This body joins a robot's forearm to its bend joint and houses crossing bevel gears. Datum is the wrist centre, x along the bend axis, y toward the tool. The forearm ends at y = −146 with a 90 mm socket 7 deep, eight 9 mm holes on a 124 mm circle and a 6 mm dowel 62 mm above the axis. A reducer's 100 mm carrier seats at x = 42, with six 9 mm holes on an 80 mm circle. A 34 mm bearing cartridge enters from x = −36, held at four points on a 42 mm circle. Two 37 mm bearings, 14 mm wide together, end at y = −33, and a 50.4 mm bevel goes in from the front. A 52 mm rubber cap, 7 thick, then shuts the front, and a 25 × 37 × 7 mm lip seal the rear. To set the joint's zero, a 4 mm gauge pin goes into the top at x = 30. The tool's housing turns round the right half with a 117 mm bore, and its left wall starts at x = −38. Peak moment is 745 N·m. Grease inside, dust outside; 300 a year.

Everything here hangs on a narrow neck between two wide faces, far out on an arm where mass is costly. That calls for a light casting: A356, sand cast in a core package, heat treated to T6 and then milled.

The neck is 56 mm outside and 37 inside at the bearings, a section modulus of 14 cm³. At 745 N·m the round part alone would see 53 MPa, high for a casting that reverses all day. I therefore make it oval toward the reducer, where the load enters, out to x = 40, and blend it into the reducer's disc.

The disc is 112 mm across and turns inside the 117 mm bore. A 52 mm window at the front lets the 50.4 mm bevel in and then holds the cap, and a groove behind it takes the snap ring that holds the bearings. A raised pilot centres the body in the forearm, and a seal seat inside it keeps the grease in. A plugged port on top fills the gear room.

CAD program (build123d, mm):

```python
"""Wrist body."""

import math
from dataclasses import dataclass
from functools import cache
from build123d import *

FOREARM = 1025
STOCK = 3
BLEND = 6
EDGE = 0.5  # lead-in chamfer
SLIP = 0.03
RUN = 0.1
BEARING_SEAT = 0.01
BONDED = 0.02  # play of a seat that is set with retaining compound
PITCH = {3: 0.5, 4: 0.7, 5: 0.8, 6: 1, 8: 1.25, 10: 1.5, 12: 1.75, 16: 2, 20: 2.5}
CLEARANCE = {3: 3.4, 4: 4.5, 5: 5.5, 6: 6.6, 8: 9, 10: 11, 12: 13.5, 16: 18, 20: 22}
COUNTERBORE = {4: 8, 5: 10, 6: 11, 8: 15, 10: 18, 12: 20, 20: 42}
PRESSURE_ANGLE = 20
SPLINES, HUB_PILOT = {10: (0.4, 4), 25: (0.5, 6.5)}, 1.5
GAUGE_PIN = 4
UP, DOWN = (Align.CENTER, Align.CENTER, Align.MIN), (Align.CENTER, Align.CENTER, Align.MAX)
WAYS = {"+X": (1, 0, 0), "-X": (-1, 0, 0), "+Y": (0, 1, 0), "-Y": (0, -1, 0), "+Z": (0, 0, 1), "-Z": (0, 0, -1)}


def facing(way, x=0, y=0, z=0):
    """A work plane that looks along one of the link's axes."""
    return Plane((x, y, z), x_dir=WAYS["+Y" if "X" in way else "+X"], z_dir=WAYS[way])


def polar(radius, angle):
    return radius * math.cos(math.radians(angle)), radius * math.sin(math.radians(angle))


def circle_of(d, count, start=0, spread=(0,)):
    """Points on a bolt circle; with spread, a group at each place."""
    return [polar(d / 2, start + 360 * k / count + off) for k in range(count) for off in spread]


def outline(points, radius=0):
    """A polygon with round corners; a point's third number is its own radius."""
    area = sum(a[0] * b[1] - a[1] * b[0] for a, b in zip(points, [*points[1:], points[0]]))
    with BuildSketch(mode=Mode.PRIVATE) as sketch:
        Polygon(*(p[:2] for p in points[::1 if area > 0 else -1]), align=None)
        for x, y, *own in points:
            if size := own[0] if own else radius:
                fillet(sketch.vertices().sort_by_distance((x, y, 0))[0], size)
    return sketch.sketch


def boss(plane, d, z0, z1, mode=Mode.ADD):
    with Locations(plane.offset(z0)):
        Cylinder(d / 2, z1 - z0, align=UP, mode=mode)


def spin(outside, inside=(), plane=Plane.XY, mode=Mode.ADD):
    """Revolves a half section. Both lines are points (diameter, z), with z rising."""
    inside = inside or [(0, outside[0][1]), (0, outside[-1][1])]
    half = outline([(d / 2, *rest) for d, *rest in [*outside, *reversed(inside)]])
    revolve(plane * (Plane.XZ * half), Axis(plane.origin, plane.z_dir), mode=mode)


def steps(start, *lengths, bore=False, edge=EDGE):
    """The line of a stepped shaft or bore from (diameter, end) pairs, chamfered at its ends and shoulders."""
    out, sizes, line = -1 if bore else 1, [d for d, _ in lengths], []
    for k, (d, end) in enumerate(lengths):
        first = edge and (k == 0 or out * (d - sizes[k - 1]) > 4 * edge)
        last = edge and (k == len(sizes) - 1 or out * (d - sizes[k + 1]) > 4 * edge)
        line += [(d - 2 * out * edge, start), (d, start + edge)] if first else [(d, start)]
        line += [(d, end - edge), (d - 2 * out * edge, end)] if last else [(d, end)]
        start = end
    return line


def involute(radius, base):
    angle = math.acos(min(1, base / radius))
    return math.tan(angle) - angle


def spline_form(d):
    """Module, teeth and the hub's bore."""
    module = SPLINES[d][0]
    return module, round(d / module) - 2, d - 4 * module


@dataclass
class Holes:
    """Clearance holes for screws of that size. The heads bear on the plane, in counterbores `sink` high."""
    plane: Plane
    points: list
    size: float
    depth: float
    sink: float = 0

    @property
    def d(self):
        return CLEARANCE[self.size]

    @property
    def counterbore(self):
        return COUNTERBORE[self.size]

    @property
    def places(self):
        return [self.plane.location * Pos(*point) for point in self.points]

    def cut(self):
        with Locations(*self.places):
            Cylinder(self.d / 2, self.depth, align=DOWN, mode=Mode.SUBTRACT)
            if self.sink:
                Cylinder(self.counterbore / 2, self.sink, align=UP, mode=Mode.SUBTRACT)


@dataclass
class Reamed(Holes):
    """H7 holes. A blind one is drilled a little deeper than it is reamed."""
    through: bool = False

    @property
    def d(self):
        return self.size

    @property
    def pilot(self):
        return round(self.size - 0.2, 1), self.depth + 1

    def cut(self):
        super().cut()
        if not self.through:
            with Locations(*self.places):
                Cylinder(self.pilot[0] / 2, self.pilot[1], align=DOWN, mode=Mode.SUBTRACT)


class Jigged(Reamed):
    """A blind H7 hole from a drill jig: it is reamed right down to the drill's point."""

    def cut(self):
        d, depth = self.pilot
        with Locations(*self.places), Locations((0, 0, -depth)):
            Cylinder(self.size / 2, depth, align=UP, mode=Mode.SUBTRACT)
            Cone(0, d / 2, 0.3 * d, align=DOWN, mode=Mode.SUBTRACT)


@dataclass
class Tapped(Reamed):
    fine: float = 0

    @property
    def pitch(self):
        return self.fine or PITCH[self.size]

    @property
    def pilot(self):
        return self.size - self.pitch, self.depth + 2.5 * self.pitch

    @property
    def threads(self):
        return [{"male": False, "d": self.size, "pitch": self.pitch, "from": at.position, "to": (at * Pos(0, 0, -self.depth)).position} for at in self.places]


@dataclass
class Bore:
    """A round seat, from a cored hole or from solid; with no depth, a spot face. One with a lead-in is a fit."""
    plane: Plane
    d: float
    depth: float = 0
    cored: float = 0
    lead: float = 0
    above: float = 0

    def cut(self):
        mouth = [(self.d, -self.lead), (self.d + 2 * self.lead, 0)] if self.lead else [(self.d, self.above)]
        spin([(self.d, -self.depth), *mouth], plane=self.plane, mode=Mode.SUBTRACT)


@dataclass
class Groove:
    """A circlip's groove in a bore; its floor is the plane."""
    plane: Plane
    d: float
    width: float

    def cut(self):
        boss(self.plane, self.d, 0, self.width, Mode.SUBTRACT)


@dataclass
class Spigot:
    """A pilot that stands on the plane, which is faced out to `outer`."""
    plane: Plane
    d: float
    height: float
    outer: float

    def cut(self):
        spin([(self.outer, 0), (self.outer, self.height)], [(self.d, 0), (self.d, self.height - EDGE), (self.d - 2 * EDGE, self.height)], self.plane, Mode.SUBTRACT)


def machine(features):
    for feature in features.values():
        feature.cut()


def grease_ports(plane, points, depth, sink=STOCK):
    return Tapped(plane, points, 10, depth, sink, through=True, fine=1)


CENTRE = [(0, 0)]


def gauge_hole(plane, kind=Jigged):
    return kind(plane, CENTRE, GAUGE_PIN, 6)


SQUEEZE = 0.8


@dataclass
class Reducer:
    carrier: float
    length: float
    bore: float
    case: tuple  # where it begins, then (diameter, end) pairs
    mouth: float  # of the case, beyond the carrier
    carrier_holes: Holes
    case_holes: Holes
    face_seal: tuple  # bore, cord; outside the screws where their heads stand in grease
    case_seal: tuple  # seat, cord, z
    ratio: float
    module: float = 0  # of the crank gears

    @property
    def seal_bore(self):
        return round(self.case_seal[0] - 2 * SQUEEZE * self.case_seal[1], 1)


BEND_UNIT = Reducer(100, 48, 30, (6, (122, 30), (164, 42), (122, 50)), 102, Holes(Plane.XY.offset(36), circle_of(80, 2, 90, (-40, 0, 40)), 8, 36, 12),
                    Holes(Plane.XY.offset(42), circle_of(148, 12, 15), 6, 12), (92, 1.5), (122, 2, 46), 47)
OUTER_SHAFT, SMALL_SHAFT = 25, 10
OUTER_HUB, SMALL_HUB = (d + BEARING_SEAT + BONDED for d in (OUTER_SHAFT, SMALL_SHAFT))  # the hubs slide on to bearing journals, so the play goes on the bore
BEVEL_MODULE = 2
BEVEL_ADDENDUM = 1.7
BEVEL_RIM = 3.2
BEVEL_BACKLASH = 0.02  # off each gear; at assembly a shim is chosen that gives the pair twice this


@dataclass
class Bevel:
    """One of two equal gears whose shafts meet at twice the cone angle."""
    teeth: int
    cone: float
    face: float
    bore: float  # of the pilot
    hub: float
    mounting: float  # from the apex to the hub's face

    @property
    def distance(self):
        return BEVEL_MODULE * self.teeth / 2 / math.sin(math.radians(self.cone))

    @property
    def taper(self):
        return 1 - self.face / self.distance

    def heel(self, height):
        """(radius, z) on the back cone, that far above the pitch cone."""
        cos, sin = polar(1, self.cone)
        return self.distance * sin + height * cos, height * sin - self.distance * cos

    @property
    def toe(self):
        return -self.heel(-BEVEL_RIM)[1] * self.taper

    def flank(self, height):
        """A point at the heel of the gap that lies on the x axis."""
        cos = math.cos(math.radians(self.cone))
        pitch = BEVEL_MODULE * self.teeth / 2 / cos
        base = pitch * math.cos(math.radians(PRESSURE_ANGLE))
        angle = (math.pi * BEVEL_MODULE / 2 + BEVEL_BACKLASH) / (2 * pitch) - involute(pitch, base) + involute(pitch + height, base)
        radius, z = self.heel(height)
        return Vector(*polar(radius, math.degrees(angle / cos)), z)

    @property
    def lines(self):
        (rim, low), (tip, high), k = self.heel(-BEVEL_RIM), self.heel(BEVEL_ADDENDUM), self.taper
        hole = steps(-self.mounting, (self.bore, 2 * HUB_PILOT - self.mounting), (spline_form(round(self.bore))[2], low * k), bore=True, edge=0.3)
        return ([(self.hub, -self.mounting), (self.hub, low), (2 * rim, low), (2 * tip, high), (2 * tip * k, high * k)],
                [*hole, (2 * rim * k, low * k), (2 * tip * k - 0.6, high * k)])

    @property
    def spline(self):
        return round(self.bore), -self.mounting, -self.toe


BEND_BEVEL = Bevel(24, 45, 8, OUTER_HUB, 33, 32)  # slides on: a press fit would pinch the bearings in the hollow shaft
FOREARM_END = 879
END_FLANGE = 142
WRIST_PILOT = 90
WRIST_BOLTS, WRIST_DOWEL = circle_of(124, 8, 22.5), 62
SHIM = 1
WRIST_FACE_Y, WINDOW_Y, WINDOW, NECK_BEARINGS_Y = FOREARM_END - FOREARM, 38, 52, -BEND_BEVEL.mounting - SHIM
WINDOW_FLOOR_Y, NECK_CLIP = NECK_BEARINGS_Y + 3, (33.4, 38, 1.2)  # snap ring SB 37, which has no lugs: inside, groove, thickness
BEND_CARRIER_X, HEAD_RIGHT_X, HEAD_LEFT_X, HEAD_TOP = 42, 46, -36, 35
CARTRIDGE_SCREWS = circle_of(42, 2, 90, (-28, 28))
WRIST_OVAL, WRIST_OVAL_X = 54, 13  # the wrist body's neck is oval toward the bend reducer: its depth, and the centre of that side
WRIST_BODY_CUTS = {
    "pilot face": Bore(facing("-Y", y=WRIST_FACE_Y - 6), WRIST_PILOT + 12, cored=28, above=STOCK),
    "pilot": Spigot(facing("-Y", y=WRIST_FACE_Y), WRIST_PILOT - SLIP, 6, END_FLANGE + 4),
    "seal seat": Bore(facing("-Y", y=WRIST_FACE_Y - 6), 37, 7, 28, EDGE),
    "forearm screws": Tapped(facing("-Y", y=WRIST_FACE_Y), WRIST_BOLTS, 8, 16, through=True),
    "window face": Bore(facing("+Y", y=WINDOW_Y), 66, cored=44, above=22),
    "window": Bore(facing("+Y", y=WINDOW_Y), WINDOW, WINDOW_Y - WINDOW_FLOOR_Y, 44, EDGE),
    "bearing seat": Bore(facing("+Y", y=WINDOW_FLOOR_Y), 37 - BEARING_SEAT, WINDOW_FLOOR_Y - NECK_BEARINGS_Y + 14, 28, EDGE),
    "ring groove": Groove(facing("+Y", y=NECK_BEARINGS_Y), NECK_CLIP[1], NECK_CLIP[2] + RUN),
    "reducer face": Bore(facing("+X", HEAD_RIGHT_X), 116, cored=52, above=STOCK),
    "reducer seat": Bore(facing("+X", HEAD_RIGHT_X), BEND_UNIT.carrier, HEAD_RIGHT_X - BEND_CARRIER_X, 52, EDGE),
    "reducer screws": Tapped(facing("+X", BEND_CARRIER_X), BEND_UNIT.carrier_holes.points, 8, 16),
    "cartridge face": Bore(facing("-X", HEAD_LEFT_X), 68, above=STOCK),
    "cartridge seat": Bore(facing("-X", HEAD_LEFT_X), 34, 22, lead=EDGE),
    "cartridge screws": Tapped(facing("-X", HEAD_LEFT_X), CARTRIDGE_SCREWS, 4, 10),
    "dowel hole": Reamed(facing("-Y", y=WRIST_FACE_Y), [(0, WRIST_DOWEL)], 6, 16, through=True),
    "grease port": grease_ports(facing("+Z", z=HEAD_TOP), CENTRE, HEAD_TOP - WINDOW / 2 + 1, 2),
    "gauge hole": gauge_hole(facing("+Z", 30, 0, 56), Reamed),
}


@cache
def wrist_body_casting():
    """Heat treated to T6 before it is machined."""
    face, ahead, disc = WRIST_FACE_Y - STOCK, facing("+Y"), [(112, 18, 4), (112, HEAD_RIGHT_X + STOCK)]
    with BuildPart() as body:
        spin(disc, plane=facing("+X"))
        with BuildSketch(ahead.offset(face)):
            SlotCenterPoint((WRIST_OVAL_X / 2, 0), (WRIST_OVAL_X, 0), WRIST_OVAL)
        extrude(amount=-2 * face)
        fillet(body.edges(Select.NEW), BLEND)
        split(bisect_by=ahead.offset(-10), keep=Keep.BOTTOM)  # the oval ends inside the head
        spin([(WRIST_PILOT + 2 * STOCK, face - 6), (WRIST_PILOT + 2 * STOCK, face), (END_FLANGE, face), (END_FLANGE, WRIST_FACE_Y + 16, 2), (96, WRIST_FACE_Y + 16, 8),
              (56, -76, 60), (56, -46, 8), (64, -36, 8), (64, WINDOW_Y + STOCK)], plane=ahead)
        spin([(60, HEAD_LEFT_X - STOCK), (68, 18, 5), *disc], plane=facing("+X"))
        spin([(26, 28), (25, HEAD_TOP + 2)])
        spin([(31, face - 6), (31, -134), (66, -130, 4), (32, -80), (32, WINDOW_FLOOR_Y + STOCK), (46, WINDOW_FLOOR_Y + STOCK), (46, 60)], plane=ahead, mode=Mode.SUBTRACT)
        boss(facing("+X"), 55, 8, HEAD_RIGHT_X + STOCK, Mode.SUBTRACT)
    return body.part


with BuildPart() as body:
    add(wrist_body_casting())
    machine(WRIST_BODY_CUTS)

result = body.part
```
